A spring balancer relieves a robot's shoulder. Its rod pulls this part along a can and so squeezes four nested coil springs against the can's lid.

- Springs, outside diameter / wire: 238 / 20, 192 / 17, 152 / 13.5 and 119 / 10.5 mm. They must stay centred and apart.
- Their forces at full stroke: 6.4, 4.9, 3.1 and 1.8 kN, together 16.2 kN.
- Rod: 49.97 mm across, square end with an M20 thread; an M20 × 55 cap screw pulls from the far side.
- Can: 244 mm bore, its floor rounded into the wall by a 32 mm radius. The part must not touch it.
- Air must pass as the part moves.
- It moves with every reach of the arm, in a dry can.
- One per robot; yearly need 1,000.

Four springs push on one face and a single screw pulls in the middle, so this is a disc in bending. C45, turned, suits a round part with concentric seats.

It is 238 mm across, 3 mm clear of the can all round; its lowest 6 mm narrow to 210 mm, which gives more room at the rounded floor. Concentric seats, 5 mm deep, hold the spring ends; the outermost is open at the rim and centres its spring from inside. The ribs between them are 1.75 mm wide.

Under the seats 17 mm of the 22 mm remain, and 11 mm at the narrowed rim. Each half of the disc carries 8.1 kN at a lever of about 47 mm, on a section of 170 × 17 mm: about 47 MPa on average, and more beside the screw's hole.

A hub, 8 mm high, has a 50.04 mm recess that centres the rod, and a 22 mm hole passes the screw. Four 9 mm holes let the air through.

The model, in build123d:

```python
"""Piston."""

import math
from typing import NamedTuple
from build123d import *

STOCK = 3  # machining allowance on castings
SLIP = 0.04  # added to the nominal 50 mm of the rod's recess
CLEAR_HOLE = {3: 3.4, 4: 4.5, 5: 5.5, 6: 6.6, 8: 9, 10: 11, 12: 13.5, 16: 17.5, 20: 22}
SINK = {5: 10, 6: 11, 8: 15, 10: 17.5, 12: 20, 16: 28, 20: 40}


def on_z(z, x=0, y=0, way=1):
    return Plane((x, y, z), x_dir=(1, 0, 0), z_dir=(0, 0, way))


def polar(radius, angle):
    return radius * math.cos(math.radians(angle)), radius * math.sin(math.radians(angle))


def circle_of(count, diameter, start=0):
    return tuple(polar(diameter / 2, start + 360 * k / count) for k in range(count))


def outline(corners, plane=Plane.XY):
    """A polygon; a corner's third number is its radius."""
    with BuildSketch() as sketch:
        with BuildLine():
            Polyline([c[:2] for c in corners], close=True)
        make_face()
        for x, y, radius in (c for c in corners if len(c) == 3):
            fillet(sketch.vertices().sort_by_distance((x, y, 0))[0], radius)
    face = sketch.sketch.face()
    return plane * (face if face.normal_at().Z > 0 else -face)


def spun(corners, plane=Plane.XY):
    """A section (radius, height) revolved about the plane's normal."""
    with BuildPart() as part:
        revolve(outline(corners, Plane.XZ), Axis.Z)
    return part.part if plane is Plane.XY else plane * part.part


class Bore(NamedTuple):
    """A round seat below a finished face; of depth 0 it is that face. boss: a spigot left standing; over: stock above."""
    face: Plane
    d: float
    depth: float = 0
    fit: bool = False
    through: bool = False
    boss: float = 0
    over: float = STOCK + 1
    lead_in: bool = True

    def room(self):
        r, inner, lead = self.d / 2, self.boss / 2, 0.8
        wall = [(r, -lead), (r + lead, 0), (r + lead, 0.1), (r, 0.1)] if self.fit and self.lead_in and not inner else []
        spigot = [(inner - lead, self.over), (inner - lead, 0), (inner, -lead)] if self.fit and inner else [(inner, self.over)]
        return [spun([(inner, -self.depth), (r, -self.depth), *wall, (r, self.over), *spigot], self.face)]


class Holes(NamedTuple):
    """A pattern of holes. thread: size and depth; sink: diameter and depth of a counterbore."""
    face: Plane
    spots: tuple
    d: float
    depth: float
    thread: tuple = ()
    sink: tuple = ()
    through: bool = False
    reamed: bool = False
    pitch: float = 0

    def room(self):
        d, depth = self.thread or self.sink or (self.d, self.depth)
        end, over = -self.depth - self.through, 2 if self.sink else 0.5
        steps = [(self.d / 2, end), (self.d / 2, -depth), (d / 2, -depth)] if depth < self.depth else [(d / 2, end)]
        hole = spun([(0, end), *steps, (d / 2, over), (0, over)])
        return [self.face * Pos(*spot) * hole for spot in self.spots]


def drilled(face, spots, size, depth, sink=0):
    return Holes(face, spots, CLEAR_HOLE[size], depth, sink=(SINK[size], sink) if sink else (), through=True)


def machined(blank, cuts):
    with BuildPart() as part:
        add(blank)
        if cuts:
            add([room for cut in cuts for room in cut.room()], mode=Mode.SUBTRACT)
    return part.part


class Turned(NamedTuple):
    """A turned piece along z from 0: its steps outside and inside as (diameter, up to z), every edge chamfered by lead."""
    outside: tuple
    inside: tuple = ()
    lead: float = 0.5
    cuts: tuple = ()

    @property
    def length(self):
        return self.outside[-1][1]

    def contour(self, steps, way):
        points, start = [], 0
        for k, (d, end) in enumerate(steps):
            r, eased = d / 2, d / 2 - way * self.lead
            proud = lambda other: not 0 <= other < len(steps) or way * (d - steps[other][0]) > 2 * self.lead
            points += [(eased, start), (r, start + self.lead)] if proud(k - 1) else [(r, start)]
            points += [(r, end - self.lead), (eased, end)] if proud(k + 1) else [(r, end)]
            start = end
        return points

    def solid(self):
        inner = self.contour(self.inside, -1) or [(0, 0), (0, self.length)]
        return machined(spun(self.contour(self.outside, 1) + inner[::-1]), self.cuts)


PISTON_T = 22
SPRING_SEAT = 5
SPRINGS = {name: {"wire": wire, "outer": outer, "active_coils": coils, "free_length": free} for name, wire, outer, coils, free in (
    ("Outer spring", 20, 238, 7.75, 570), ("Middle spring", 17, 192, 9.75, 555), ("Inner spring", 13.5, 152, 12.5, 555), ("Core spring", 10.5, 119, 16.5, 550))}


def spring_seats(face):
    return tuple(Bore(face, s["outer"] + 0.5, SPRING_SEAT, boss=s["outer"] - 2 * s["wire"] - 2, over=1) for s in SPRINGS.values())


PISTON_VENTS = drilled(on_z(PISTON_T + 8), circle_of(4, 73), 8, PISTON_T + 8)
PISTON = Turned(((210, 6), (238, PISTON_T), (92, PISTON_T + 8)), ((22, PISTON_T), (50 + SLIP, PISTON_T + 8)), 1, (PISTON_VENTS, *spring_seats(on_z(PISTON_T))))

result = PISTON.solid()
```
